A toothed belt has to be kept from wandering off its pulley, at both edges of two pulleys per machine, 2,000 times a year.
- The aluminium pulley has 15 teeth on a 17 mm wide face. Beyond the face, at each end, is a plain hub 16.97 mm in diameter and 1.5 mm long.
- The belt is 15 mm wide; its back runs at a radius of 13.1 mm.
- The pulley turns in a pocket whose wall lies at a radius of 14.5 mm. Nothing may stand out past the hub's ends, because a spacer and a shaft collar bear there.
- Speed up to 800 rpm, at 1 m/s of belt. The belt carries up to 392 N, and only a small part of that pushes sideways.
- Must stay on for the pulley's life.

The hub leaves 1.5 mm of length, so the flange is a plain flat ring of that thickness. Its 28 mm diameter stands 0.9 mm above the belt's back and still clears the pocket by 0.5 mm.

A screw or snap ring has no room within the hub's length. I bore the ring 17 mm, a close slide on the hub, and countersink its outer face by 0.5 mm. A ring punch then spreads the hub's end into the countersink, which holds the flange without standing proud. Aluminium is enough for the light side force.

Turning from 6061-T6 bar gives bore, rim and countersink true to each other. The edges on the belt's side are broken by 0.3 mm.

CAD program (build123d, mm):

```python
"""Pulley flange."""

from build123d import *

LEAD_IN = 0.3
PULLEY_L, PULLEY_FACE, PULLEY_STEP = 20, 17, 17
RIM_D = 28
RIM_T = (PULLEY_L - PULLEY_FACE) / 2
STAKE = 0.5
BASE = (Align.CENTER, Align.CENTER, Align.MIN)


def lead_in(d, size=LEAD_IN):
    """The chamfer at the mouth of a bore that runs down from the origin."""
    return Solid.make_cone(d / 2 + size, d / 2, size, Plane(origin=(0, 0, 0), z_dir=(0, 0, -1)))


with BuildPart() as flange:
    Cylinder(RIM_D / 2, RIM_T, align=BASE)
    Cylinder(PULLEY_STEP / 2, RIM_T, align=BASE, mode=Mode.SUBTRACT)
    chamfer(flange.edges().filter_by(GeomType.CIRCLE).group_by(Axis.Z)[-1], LEAD_IN)  # the side toward the belt
    with Locations(Rot(180, 0, 0)):
        add(lead_in(PULLEY_STEP, STAKE), mode=Mode.SUBTRACT)

result = flange.part
```
